We need the base of the focus slide for a bench instrument that films drops on wafers. The slide carries the lens and camera. Zero is the middle of the bed, with x along the slide.

- Below: a channel 50.6 mm wide, whose flat floor supports the bed only from x = -27.5 to 27.5 mm. It has M4 threads at (±18, ±9).
- Above: two end blocks, 15 mm long and 50 mm wide, with inner faces at x = ±49. They hold the slide's rods. Their M4 screws come down at (±56.5, ±9.5) and reach 4.5 mm below the bed's top.
- The carriage runs between the blocks, 0.5 mm above the bed.
- A 9 mm finger knob stands beyond one block, 1.5 mm above the level of the bed's top.

The moving load is 1.5 kg, at worst nearly all on one block. Clean room, 15 to 35 °C. 200 a year.

The bed has to hold two end blocks in line, although its support ends well short of them. A flat plate does this: 128 x 50 x 6 mm, milled from aluminium 6061-T6 and anodised. No mould or die is needed for 200 a year.

The plate overhangs the channel's floor by 36.5 mm at each end. With all 15 N on one block, 29 mm beyond the support, the stress is 15 x 29 / (50 x 6² / 6) = 1.5 MPa. The end sinks by less than 0.01 mm, so 6 mm is stiff enough. It also gives the block screws their full 4.5 mm of thread.

The four M4 mounting holes are countersunk from above, because the carriage leaves only 0.5 mm over the bed. The 50 mm width leaves 0.3 mm on each side in the channel. The plate ends flush with the blocks' outer faces, so fingers can reach round the knob.

The model, in OpenSCAD:

```openscad
// Focus bed.

$fn = 96;

length = 128;
width = 50;
bed = 6;
block_l = 15;
block_y = 9.5;
block_m = 4;
mount = [18, 9];
mount_m = 4;
BED_CHAMFER = 1;
CLEAR = 4.5;  // clearance hole for the mount screws
SUNK_HEAD = 2.24;  // ISO 10642, times the thread
BOTH = [-1, 1];
eps = 0.01;

// From the middle to an end block.
room = length / 2 - block_l;

module four(x, y, z = 0) {
    for (i = BOTH, j = BOTH)
        translate([i * x, j * y, z])
            children();
}

// A hole down from the origin, open at both ends.
module drill(d, depth) {
    translate([0, 0, -depth - eps])
        cylinder(d = d, h = depth + 2 * eps);
}

module countersink(m, depth) {
    sink = (SUNK_HEAD - 1) * m / 2;
    drill(CLEAR, depth);
    translate([0, 0, -sink])
        cylinder(r1 = m / 2, r2 = SUNK_HEAD * m / 2 + eps, h = sink + eps);
}

// The bed's section, with its long top edges chamfered.
module profile() {
    polygon([
        [-width / 2, 0],
        [width / 2, 0],
        [width / 2, bed - BED_CHAMFER],
        [width / 2 - BED_CHAMFER, bed],
        [-width / 2 + BED_CHAMFER, bed],
        [-width / 2, bed - BED_CHAMFER]
    ]);
}

difference() {
    rotate([90, 0, 90])
        linear_extrude(length, center = true)
            profile();
    four(room + block_l / 2, block_y, bed)
        drill(block_m, bed);
    four(mount[0], mount[1], bed)
        countersink(mount_m, bed);
}
```
